- Small cover on the side of a robot thumb's bracket. It closes a slot's open side, and gives the head of a pin a flat seat.
- Datum: the thumb's swing axis for x; z as on the bracket, whose flat side runs from z 71 to 86.7 and starts at x −4.
- Slot mouth to cover: x −4 to −1.2, z 73.2 to 78.6.
- Pin: 2.5 mm, at x 0.2, z 83.2, head 5.2 mm across. It holds itself in the bracket.
- Bracket thread: M1.6 at x 0.4, z 78.5.
- A link turns beside it, its eye of 2.3 mm radius centred at x 6.9, z 79.4. The thumb's cheek turns 1.7 mm off the bracket's side, close in front of pin and thread but not over them.
- No working load. Touched by hands, dry rooms.
- 1,000 pieces a year.

With no load to carry, the neighbours settle nearly everything. The thumb's cheek turns close by, 1.7 mm off the bracket, so the plate is 1.21 thick and stays about half a millimetre below it. Only the heads of screw and pin stand higher, further back, where the cheek doesn't reach.

Its front edge stops at x 4.2; the link's eye reaches back to 4.6, which leaves 0.4. From there it runs to x −4, over the slot's mouth, and up to z 87.2. The upper corners are rounded at 4 mm, like the bracket's own end.

Two holes do the fixing. The pin passes through a 2.7 mm hole, which gives it play, so the bracket alone locates it. An M1.6 screw in a 1.8 mm hole holds the plate. Screw and pin together also stop it from turning.

A flat blank with two holes is laser work, with no bending and no tool to pay for. Stainless 304 stays bright where hands touch it.

The part in build123d (millimetres):

```python
"""Keeper plate, drawn lying flat: x is the brief's x, y is the brief's z, and the face at z 0 lies on the bracket's side."""

import math
from functools import cache
from build123d import *

CLEAR = {1.6: 1.8, 2: 2.2, 2.5: 2.7, 3: 3.4}
THUMB_REACH = 11
THUMB_Z = 77.5
THUMB_RISE = 30
THUMB_ROD_PIN = (10.3, -6.5)
THUMB_LINK_T = 1.21
KEEPER, KEEPER_SCREW = [(-4, 72), (4.2, 72), (4.2, 87.2, 4), (-4, 87.2, 4)], (0.4, 78.5)


def outline(corners):
    """A face through corners (u, v), or (u, v, radius) where they are rounded."""
    points = [Vector(c[0], c[1]) for c in corners]
    if sum(a.cross(b).Z for a, b in zip(points, points[1:] + points[:1])) < 0:
        return outline(corners[::-1])
    edges, ends = [], []
    for k, corner in enumerate(corners):
        p, before, after = points[k], points[k - 1], points[(k + 1) % len(points)]
        a, b = (before - p).normalized(), (after - p).normalized()
        half = math.acos(max(-1, min(1, a.dot(b)))) / 2
        if len(corner) < 3 or half > 1.56:
            ends.append((p, None, p))
            continue
        room = min((other - p).length * (0.5 if len(c) > 2 else 1) for other, c in ((before, corners[k - 1]), (after, corners[(k + 1) % len(points)])))
        leg = min(corner[2] / math.tan(half), room)
        radius = leg * math.tan(half)
        ends.append((p + a * leg, p + (a + b).normalized() * (radius / math.sin(half) - radius), p + b * leg))
    for (start, crown, end), following in zip(ends, ends[1:] + ends[:1]):
        if crown is not None:
            edges.append(Edge.make_three_point_arc(start, crown, end))
        if (following[0] - end).length > 1e-6:
            edges.append(Edge.make_line(end, following[0]))
    return Face(Wire(edges))


def turned(point, angle):
    """A point in x and z, turned as a joint bends."""
    s, c = math.sin(math.radians(angle)), math.cos(math.radians(angle))
    return (point[0] * c + point[1] * s, point[1] * c - point[0] * s)


def on_bracket(point):
    """A point of the thumb, from the swing axis and the floor."""
    x, z = turned((-point[0], point[1]), 90 - THUMB_RISE)
    return (THUMB_REACH + x, THUMB_Z + z)


@cache
def make_keeper_plate():
    with BuildPart() as plate:
        with BuildSketch():
            add(outline(KEEPER))
            for point, d in ((on_bracket(THUMB_ROD_PIN), CLEAR[2.5]), (KEEPER_SCREW, CLEAR[1.6])):
                with Locations(point):
                    Circle(d / 2, mode=Mode.SUBTRACT)
        extrude(amount=THUMB_LINK_T)
    return plate.part


result = make_keeper_plate()
```
